Inside each weatherproof housing of a tilting camera head, a camera of up to 0.7 kg has to be held from the tilt shaft's side. Taking the tilt axis at the camera's middle as datum, the camera's underside is 40 mm below and has two M4 threads 70 mm apart along its length, while the housing's inner face is 66 mm to one side. Four M4 screws come through that face on a 52 mm circle about the axis, cables emerge from a 14 mm bore at its centre, bumps reach three times gravity, and 40 are needed a year.

The two mounting faces are at right angles, so one bend joins them. The carrier is an L of 4 mm aluminium 5052, 100 mm long, laser-cut, bent and tapped.

Strength doesn't set the thickness. Three times the weight of 0.7 kg is about 21 N, and at 62 mm it bends the sheet to only 5 MPa. The screws do: they arrive from outside, where no hand could hold a nut behind them, so the upright itself is tapped M4. Four millimetres gives more than five turns of thread.

The upright lies flat against the housing's face, so the screws clamp the plastic between two metal faces. A 20 mm hole at the axis keeps the cables off its edge.

The floor's top is 40 mm below the axis and has two 4.5 mm holes for the camera's screws. It runs 25 mm past the camera's middle to support the base.

The model, in FreeCAD:

```python
"""Camera carrier."""

import math
import FreeCAD as App
import Part
from FreeCAD import Vector

CLEAR = {3: 3.4, 3.5: 3.9, 4: 4.5, 5: 5.5, 6: 6.6, 8: 9, 10: 11, 12: 13.5, 16: 16.4, 22: 22.4}
SIDES = (-1, 1)
BRACKET_T = 4
POD = (140, 154)
POD_WALL = 4
POD_PCD = 52


def ring(pcd, count, start=0):
    turns = [math.radians(start + 360 * k / count) for k in range(count)]
    return [(pcd / 2 * math.cos(a), pcd / 2 * math.sin(a)) for a in turns]


def pair(width):
    return [(s * width / 2, 0) for s in SIDES]


def fold(start, corner, end, width, t, r):
    """Bent sheet. Its section runs along y from start to the corner, then up to end; r is the inner bend radius."""
    (y0, z0), (y1, z1), (_, z2) = start, corner, end
    x = -width / 2
    yc, zc = y1 - t - r, z1 + t + r

    def bend(radius):
        a = radius * math.sqrt(0.5)
        return Part.Arc(Vector(x, yc, zc - radius), Vector(x, yc + a, zc - a), Vector(x, yc + radius, zc)).toShape()

    def line(a, b):
        return Part.LineSegment(Vector(x, *a), Vector(x, *b)).toShape()

    section = Part.Wire([
        line((y0, z0), (yc, z1)),
        bend(r + t),
        line((y1, zc), (y1, z2)),
        line((y1, z2), (y1 - t, z2)),
        line((y1 - t, z2), (y1 - t, zc)),
        bend(r),
        line((yc, z1 + t), (y0, z0 + t)),
        line((y0, z0 + t), (y0, z0)),
    ])
    return Part.Face(section).extrude(Vector(width, 0, 0))


wall = POD[0] / 2 - POD_WALL
carrier = fold((-25, -44), (wall, -44), (wall, 32), 100, BRACKET_T, 5)

holes = [Part.makeCylinder(20 / 2, wall, Vector(0, 0, 0), Vector(0, 1, 0))]
for x, z in ring(POD_PCD, 4, 45):
    holes.append(Part.makeCylinder(4 / 2, wall, Vector(x, 0, z), Vector(0, 1, 0)))
for x, y in pair(70):
    holes.append(Part.makeCylinder(CLEAR[4] / 2, BRACKET_T, Vector(x, y, -40), Vector(0, 0, -1)))

result = carrier.cut(holes)
Part.show(result)
```
